A small camera sits behind an upright plate on a puppet's stage, and its front needs a guard against children's fingers that still lets them see the electronics. Measured from the lens axis, the plate's window is 14.6 mm wide and runs from 7.5 mm above to 12.5 mm below; four M2 screws pass at 10.5 mm to either side, two level with the axis and two 12.5 mm below it. The lens ring, 14 mm across, stands 4 mm out of the plate's face and must stay uncovered, with nothing in front of it, since the lens is wide-angled. The plate ends 11 mm above the axis and, at its shoulders, 16.5 mm below it, and is 44 mm wide. We make 20 a year.

Pupils should see the camera but not touch it, so the guard is clear acrylic. It is a flat piece with five holes, which a laser cuts in one pass with clean edges.

The sheet is 2 mm thick. The lens ring stands 4 mm out of the plate, so it ends 2 mm in front of the guard and the wide view is free. The ring goes through a 14.6 mm hole, 0.3 mm clear all round.

The outline is 29 x 26 mm, from 10 mm above the lens axis to 16 mm below. That overlaps the window by 2.5 mm at the top and 3.5 mm at the bottom, and stays within the plate. The four screw holes are 2.2 mm. Each keeps at least 2.4 mm of acrylic to the outer edge, since this material cracks from thin edges. The thinnest place is inside, with 2.1 mm between each upper screw hole and the lens hole. Corners are rounded to 2 mm for the same fingers.

CAD program (CadQuery, mm):

```python
"""Lens guard. Its back lies on the plate's face at z = 0, and y = 0 is 17.5 mm below the lens axis."""

import cadquery as cq

M2_HOLE = 2.2
LENS_Y = 17.5
CAMERA_HOLES = [(x, y) for x in (-10.5, 10.5) for y in (LENS_Y, LENS_Y - 12.5)]  # Raspberry Pi camera: 21 x 12.5
GUARD, GUARD_Y, GUARD_T, GUARD_LENS_HOLE = (29, 26), 14.5, 2, 14.6

guard = (
    cq.Workplane("XY")
    .center(0, GUARD_Y)
    .rect(*GUARD)
    .extrude(GUARD_T)
    .edges("|Z")
    .fillet(2)
)
lens_hole = cq.Workplane("XY").center(0, LENS_Y).circle(GUARD_LENS_HOLE / 2).extrude(GUARD_T)
camera_holes = cq.Workplane("XY").pushPoints(CAMERA_HOLES).circle(M2_HOLE / 2).extrude(GUARD_T)

result = guard.cut(lens_hole).cut(camera_holes)
```
